This carrier holds the optics of a benchtop fluorescence spectrophotometer (26 kg limit, 300 a year) in line on uneven tables, which twist the sheet base below. Places are x/y in mm from the case's centre.

- Posts, 16 mm, M6: 5/-195, -244/196, 250/10.
- Monochromators, M4 from below: -20/144, -20/114, 159/129; 89/-90, 89/-120, 268/-105.
- Splitter, likewise: -54/126, -74/106.
- Fold mirror, likewise: -128.7/135.7; 3 mm pins: -132.2/125.8, -138.6/132.1.
- M4 from above: chamber -117±90/-118±70; beam cover -141.5/-12, -53.5/-12, -100/167.5; lamp house -201±22/64 and 195; baffle -236.5/124±15; earth lead -170/6.
- Front panel, M4 from below: -117±60/-195.
- Lamp insulator, M5 from below: -201/124. Lead grommet, 22 mm: -174/149.
- Controller, M3: 175 and 255/37, 126, 210.
- Cable ties, each through two 4 mm holes 9 apart, set across the cable's run. Runs along x: -45, 35 and 115/207; 70 and 135/-22; -150/48; -40/60; 55 and 130/84; 55/-185; 165/-150; 85 and 150/-2. Runs along y: 205/-12; 283/-148 and -20.
- The chamber's drum, 83 wide, dips through at x -13 to 23, centred on y -142; its screw heads reach x 25.4.
- Keep clear: ±275/±185 for screwdrivers; x below -185, y -10 to 50, for the mains inlet.

The base may twist, so the plate must not be tied to it at more points than it needs. Three posts always meet a flat plate; a fourth would bend it whenever the base moved.

I use one flat 8 mm plate of 6061-T6, with its outline laser cut and its holes then drilled, reamed and tapped. Every hole goes right through. At 8 mm an M4 thread is two diameters long and needs no insert, and the fold mirror's two pins sit 8 mm deep in reamed holes.

The outline is 546 x 431 mm. It keeps clear of the four screwdriver paths and steps back on the left for the mains inlet. A 42 x 86 mm opening lets the filter drum dip through.

Five windows lie between the mounting points. They remove about 39,000 mm², so 39,000 x 8 x 2.7/1,000,000 = 0.84 kg, which helps an instrument that two people must lift.

The part in CadQuery (millimetres):

```python
"""Bench."""

import math
import cadquery as cq

BOTH = (-1, 1)
TIGHT = 0.03  # a pressed pin's hole is reamed so much under size


def within(frames, points):
    """The points of each frame (x, y, angle), seen from above."""
    places = []
    for x, y, angle in frames:
        c, s = math.cos(math.radians(angle)), math.sin(math.radians(angle))
        places += [(x + c * px - s * py, y + s * px + c * py) for px, py in points]
    return places


def grid(dx, dy, x=0, y=0):
    return [(x + i * dx / 2, y + j * dy / 2) for i in BOTH for j in BOTH]


LAMP_X, LAMP_Y = -201, 124
LID_X = -117
BENCH_Z = 70
BENCH_T = 8
POSTS = [(5, -195), (-244, 196), (250, 10)]
SAMPLE_Y = -110
MONOS = [(-25, LAMP_Y, 0), (84, SAMPLE_Y, 0)]  # excitation, emission
MOUNT_W, MOUNT_SCREW = 16, (16.5, 0)
GUIDES = [(x, MOUNT_W / 2 + 1.5) for x in (12, 21)]  # a mount's side lies on two pins, which set its yaw
MONO_FEET = [(5, 20), (5, -10), (184, 5)]
LAMP_HOUSE = (LAMP_X, LAMP_Y, 0)
HOUSE_Y = (-49, 58)
HOUSE_FEET = [(s * 22, y) for y in (HOUSE_Y[0] - 11, HOUSE_Y[1] + 13) for s in BOTH]
BAFFLE, BAFFLE_FEET = (LAMP_X - 29, LAMP_Y, -90), [(s * 15, -6.5) for s in BOTH]
LEAD_HOLE = (LAMP_X + 27, LAMP_Y + 25)
SPLITTER, FOLD = (-70, LAMP_Y, 0), (LID_X, LAMP_Y, 135)
SPLITTER_FEET = [(16, 2), (-4, -18)]
CHAMBER = (LID_X, SAMPLE_Y, 0)
CHAMBER_X = 108
CHAMBER_FEET = grid(180, 140, 0, -8)
SHROUD_FEET = [(-141.5, -12), (-53.5, -12), (-100, 167.5)]
FILTER_R = 32
DRUM_L = 27
BOARD = (215, 126, 0)
BOARD_SCREWS = [(x, y) for x in (-40, 40) for y in (-89, 0, 84)]
PANEL_SCREWS = [(LID_X + s * 60, -195) for s in BOTH]
BENCH_EARTH = (-170, 6)
BENCH_TIES = {"e1": (-45, 207, 0), "e2": (35, 207, 0), "e3": (115, 207, 0), "m1": (70, -22, 0), "m2": (205, -12, 90), "m3": (135, -22, 0), "l1": (-150, 48, 0), "l2": (-40, 60, 0),
              "l3": (55, 84, 0), "l4": (130, 84, 0), "f1": (55, -185, 0), "f2": (165, -150, 0), "f3": (283, -148, 90), "f4": (283, -20, 90), "d2": (85, -2, 0), "d3": (150, -2, 0)}


def tie_holes(ties):
    return within(ties.values(), [(0, s * 4.5) for s in BOTH])


UNDER_SCREWS = [*within(MONOS, MONO_FEET), *within([SPLITTER], SPLITTER_FEET), *within([FOLD], [MOUNT_SCREW])]
# places and diameter
BENCH_HOLES = [([*within([LAMP_HOUSE], HOUSE_FEET), *within([BAFFLE], BAFFLE_FEET), *within([CHAMBER], CHAMBER_FEET), *SHROUD_FEET, *PANEL_SCREWS, BENCH_EARTH], 4),
               (within([BOARD], BOARD_SCREWS), 3),
               (within([FOLD], GUIDES), 3 - TIGHT), (UNDER_SCREWS, 4.8), (POSTS, 7),
               (tie_holes(BENCH_TIES), 4), ([(LAMP_X, LAMP_Y)], 5.5)]

plan = (
    cq.Workplane("XY", origin=(0, 0, BENCH_Z))
    .polyline([(-230, -214), (70, -214), (130, -162), (292, -162), (292, 22), (261, 22), (261, 217), (-254, 217), (-254, 54), (-180, 54), (-180, -18), (-230, -18)])
    .close()
)
for x0, x1, y0, y1 in ((15, 165, 8, 74), (-160, -10, 10, 36), (100, 245, -128, -94), (0, 140, 102, 185), (185, 245, 50, 195)):  # windows
    plan = plan.moveTo(x0, y0).rect(x1 - x0, y1 - y0, centered=False)
bench = plan.extrude(-BENCH_T).edges("|Z").fillet(8)

# the filter drum dips through
drum_window = (
    cq.Workplane("XY", origin=(LID_X + CHAMBER_X + DRUM_L / 2 + 2, SAMPLE_Y - FILTER_R, BENCH_Z))
    .rect(DRUM_L + 15, 86)
    .extrude(-BENCH_T)
    .edges("|Z")
    .fillet(3)
)
bench = bench.cut(drum_window).pushPoints([LEAD_HOLE]).hole(2 * 11)

for places, d in BENCH_HOLES:
    bench = bench.pushPoints(places).hole(d)

result = bench
```
